Between the base and the calf cradle of an ankle exerciser swings a housing that carries the actuator and the electrics. Positions count from the pivot axis, X from the knee toward the sole, Z up, angles from +X upward. The base's cheeks are 166 mm apart inside, the cradle is 146 mm wide, and 4 mm must stay free beside each wall. Bushes of 20 mm sit on the axis. On both sides a 4.5 mm pin from the base, 51 mm out at 217°, locks the housing level or with its rear raised 50°; a sprung M5 bolt in the base, 38 mm out at 236° on the far side, brakes that swing through 15 mm nylon washers on the housing's wall, and ends it. Each wall takes an M10 bush 89 mm out at 212° and an M5 clinch nut 104 mm out at 214°. The actuator's lugs, 24 mm apart, stand under its pin at X -236, Z -97, and bring up to 800 N when a user leans on the foot. Also fit a 50 x 84 mm board, socket, switch and cable grommet, two M4 studs for cable clips, and on the far wall, 119 mm out at 229°, a 34 x 42 mm sensor board that reads a magnet in the cradle. Under the floor at X -228 an M6 screw holds a rubber foot, which takes the calf's weight when the housing is level. Yearly need: 2,000.

A U channel 158 mm wide fits the space between cheeks and cradle with 4 mm on each side. I cut it by laser from 2 mm S235 and fold it, with the floor's underside at Z -133 so that the actuator and the board have room above it.

A rear wall 51 mm high closes the end behind the actuator. Its top has two notches for a stiffening rib, and the floor has two slots that place the lugs.

The bush seats and the 4.6 mm pin holes must line up across both walls, so they are cut 0.4 mm small and reamed after folding and welding. The two posture holes on each side lie 50° apart and are countersunk to lead the pin in. On the far wall an arc slot 5.6 mm wide runs 50° round the friction bolt, and its end stops the swing. Grommet, socket and switch have their own cut-outs in the near and rear walls.

The model, in CadQuery:

```python
"""Housing."""

from math import asin, atan2, cos, degrees, dist, hypot, radians, sin
import cadquery as cq

SHEET, BEND_R = 2, 2
CORNER = SHEET + BEND_R
CORNER_GAP = 0.4
GAP = 4  # between nested walls
M3_HOLE = 3.4
M6_HOLE = 6.6
BASE_HALF = 85
HOUSING_HALF = BASE_HALF - SHEET - GAP
POSTURE_SWING = 50  # lying to seated
POSTURE_R, POSTURE_AT = 51, 217
FRICTION_R, FRICTION_AT = 38, 236  # a sprung bolt on the far side brakes the posture with 7.7 N m and ends its swing
OFFSET_STEP, OFFSET_PLACES = 4.2, 5  # degrees between the cradle's settings, and their number
OFFSET_SWING = OFFSET_STEP * (OFFSET_PLACES - 1)
OFFSET_R, OFFSET_AT = 89, 212
GUIDE_R, GUIDE_AT = 104, 214
INDEX_HOLE, INDEX_SINK, GUIDE_SLOT = 4.6, 5.2, 5.6  # for an index pin's plain point, and for M5
HOUSING_FLOOR, HOUSING_REAR, HOUSING_FRONT, REAR_WALL_TOP = -133, -256, -56, -82  # front end and rear wall
REAR_EDGE = HOUSING_REAR - BEND_R + CORNER_GAP
HOUSING_SIDE = [(HOUSING_REAR, HOUSING_FLOOR, 0), (HOUSING_FRONT, HOUSING_FLOOR, 0), (HOUSING_FRONT, -127, 0), (-62, -68, 58), (0, -51, 14), (0, 0, 28), (-68, -25, -12), (-211, -80, 43),
                (REAR_EDGE, -100, 0), (REAR_EDGE, -125, 0), (HOUSING_REAR, -127, 0)]
GROMMET_AT = (-192, -89)
GROMMET_HOLE = 30
JACK_Y = 40
JACK_Z = -106
JACK_HOLE = 8.3
POWER_Y = 60
POWER_CUT_OUT = (19.4, 13)
CLIP_STUDS = [(-155, -62), (-160, 2.5)]
REAR_FOOT_X = -228
MAGNET_AT = (-58, -90)
BUSH_SEAT = 20
STANDOFF_D = 4.2
STUD_D = 4
CLINCH_HOLE = 6.4
INDEX_SEAT = 10.2
LUG = 3
LUG_GAP = 21
LUG_TAB = 10
TAB_PLAY = 0.2
LUG_Y = (LUG_GAP + LUG) / 2
REAR_TAB_X = -236
RIB_TAB_Y = 40
BOARD_AT = (-88, -10)
BOARD_HOLES = [(x, y) for x in (-20, 20) for y in (-36, 36)]
SENSOR_R = 119
SENSOR_HOLES = [(-7, -16), (-7, 16)]
SENSOR_AT = degrees(atan2(MAGNET_AT[1], MAGNET_AT[0])) - OFFSET_SWING / 2
SIDES = (-1, 1)  # near, far


def polar(r, angle, centre=(0, 0)):
    return centre[0] + r * cos(radians(angle)), centre[1] + r * sin(radians(angle))


def tangents(circles):
    """Start, end and heading of each straight run from one circle to the next."""
    runs = []
    for (ax, ay, ar), (bx, by, br) in zip(circles, circles[1:]):
        heading = degrees(atan2(by - ay, bx - ax) - asin((br - ar) / hypot(bx - ax, by - ay)))
        runs.append((polar(ar, heading - 90, (ax, ay)), polar(br, heading - 90, (bx, by)), heading))
    return runs


def turn(r, before, after):
    return (after - before) % 360 if r > 0 else -((before - after) % 360)


def outline(circles):
    """The side view inside a closed chain of circles."""
    runs = tangents([*circles, circles[0]])
    wire = cq.Workplane("XZ").moveTo(*runs[-1][1])
    for (x, y, r), before, after in zip(circles, runs[-1:] + runs, runs):
        if dist(before[1], after[0]) > 1e-6:
            wire = wire.threePointArc(polar(r, before[2] + turn(r, before[2], after[2]) / 2 - 90, (x, y)), after[0])
        wire = wire.lineTo(*after[1])
    return wire.close()


def arc_slot(plane, r, start, swing, width=GUIDE_SLOT):
    end, middle, half = start + swing, start + swing / 2, width / 2
    return (
        plane.moveTo(*polar(r + half, start))
        .threePointArc(polar(r + half, middle), polar(r + half, end))
        .threePointArc(polar(half, end + 90, polar(r, end)), polar(r - half, end))
        .threePointArc(polar(r - half, middle), polar(r - half, start))
        .threePointArc(polar(half, start - 90, polar(r, start)), polar(r + half, start))
        .close()
    )


def channel(side, half, floor):
    """A folded U along X with the outline of its walls."""
    middle = cq.Workplane("XY", origin=(0, 0, floor + 300))
    outside = middle.box(600, 2 * half, 600).edges("|X").fillet(CORNER)
    inside = middle.box(600, 2 * (half - SHEET), 600 - 2 * SHEET).edges("|X").fillet(BEND_R)
    return outside.cut(inside).intersect(outline(side).extrude(half + 1, both=True))


def end_wall(x, floor, top, half, wings):
    """A wall folded up from the floor's -X end; its wings close the corners, and its top is notched for a rib."""
    middle = x - CORNER + SHEET / 2
    wall = (
        cq.Workplane("XZ")
        .moveTo(x - CORNER, top)
        .lineTo(x - CORNER, floor + CORNER)
        .tangentArcPoint((x, floor), relative=False)
        .lineTo(x + 1, floor)
        .lineTo(x + 1, floor + SHEET)
        .lineTo(x, floor + SHEET)
        .tangentArcPoint((x - BEND_R, floor + CORNER), relative=False)
        .lineTo(x - BEND_R, top)
        .close()
        .extrude(half, both=True)
    )
    bottom = floor + CORNER + SHEET
    wing = cq.Workplane("XY", origin=(middle, 0, bottom)).box(SHEET, 2 * wings, top - bottom, centered=(True, True, False))
    notches = (
        cq.Workplane("XY", origin=(middle, 0, top - SHEET))
        .pushPoints([(0, side * RIB_TAB_Y) for side in SIDES])
        .box(SHEET, LUG_TAB + TAB_PLAY, SHEET, centered=(True, True, False))
    )
    return wall.union(wing).cut(notches)


POSTURE_HOLES = [polar(POSTURE_R, POSTURE_AT + swing) for swing in (0, POSTURE_SWING)]
STANDOFFS = [(BOARD_AT[0] + x, BOARD_AT[1] + y) for x, y in BOARD_HOLES]

housing = channel(HOUSING_SIDE, HOUSING_HALF, HOUSING_FLOOR)

# holes through both side walls
housing = housing.cut(
    cq.Workplane("XZ")
    .circle(BUSH_SEAT / 2)
    .pushPoints(POSTURE_HOLES)
    .circle(INDEX_HOLE / 2)
    .pushPoints([polar(OFFSET_R, OFFSET_AT)])
    .circle(INDEX_SEAT / 2)
    .pushPoints([polar(GUIDE_R, GUIDE_AT)])
    .circle(CLINCH_HOLE / 2)
    .extrude(HOUSING_HALF + 1, both=True)
)

# far wall: friction slot and sensor holes
far = cq.Workplane("XZ", origin=(0, HOUSING_HALF + 1, 0))
housing = housing.cut(arc_slot(far, FRICTION_R, FRICTION_AT, POSTURE_SWING).extrude(HOUSING_HALF + 1))
housing = housing.cut(
    cq.Workplane("XZ", origin=(0, HOUSING_HALF + 1, 0))
    .pushPoints([polar(y, SENSOR_AT + 90, polar(SENSOR_R - x, SENSOR_AT)) for x, y in SENSOR_HOLES])
    .circle(M3_HOLE / 2)
    .extrude(HOUSING_HALF + 1)
)

# near wall: grommet
housing = housing.cut(cq.Workplane("XZ").pushPoints([GROMMET_AT]).circle(GROMMET_HOLE / 2).extrude(HOUSING_HALF + 1))

housing = housing.union(end_wall(HOUSING_REAR, HOUSING_FLOOR, REAR_WALL_TOP, HOUSING_HALF - CORNER - SHEET, HOUSING_HALF))

# floor holes
housing = housing.cut(
    cq.Workplane("XY", origin=(0, 0, HOUSING_FLOOR))
    .pushPoints(STANDOFFS)
    .circle(STANDOFF_D / 2)
    .pushPoints(CLIP_STUDS)
    .circle(STUD_D / 2)
    .pushPoints([(REAR_FOOT_X, 0)])
    .circle(M6_HOLE / 2)
    .pushPoints([(REAR_TAB_X, side * LUG_Y) for side in SIDES])
    .rect(LUG_TAB + TAB_PLAY, LUG + TAB_PLAY)
    .extrude(SHEET)
)

# jack and power inlet in the rear wall
housing = housing.cut(
    cq.Workplane("YZ", origin=(HOUSING_REAR - CORNER, 0, 0))
    .pushPoints([(JACK_Y, JACK_Z)])
    .circle(JACK_HOLE / 2)
    .pushPoints([(POWER_Y, JACK_Z)])
    .rect(POWER_CUT_OUT[1], POWER_CUT_OUT[0])
    .extrude(SHEET)
)

# countersinks on the outside of both walls
for x, z in POSTURE_HOLES:
    for side in SIDES:
        sink = cq.Solid.makeCone(INDEX_SINK / 2, INDEX_SINK / 2 - 1, 1, cq.Vector(x, side * HOUSING_HALF, z), cq.Vector(0, -side, 0))
        housing = housing.cut(cq.Workplane(obj=sink))

result = housing
```
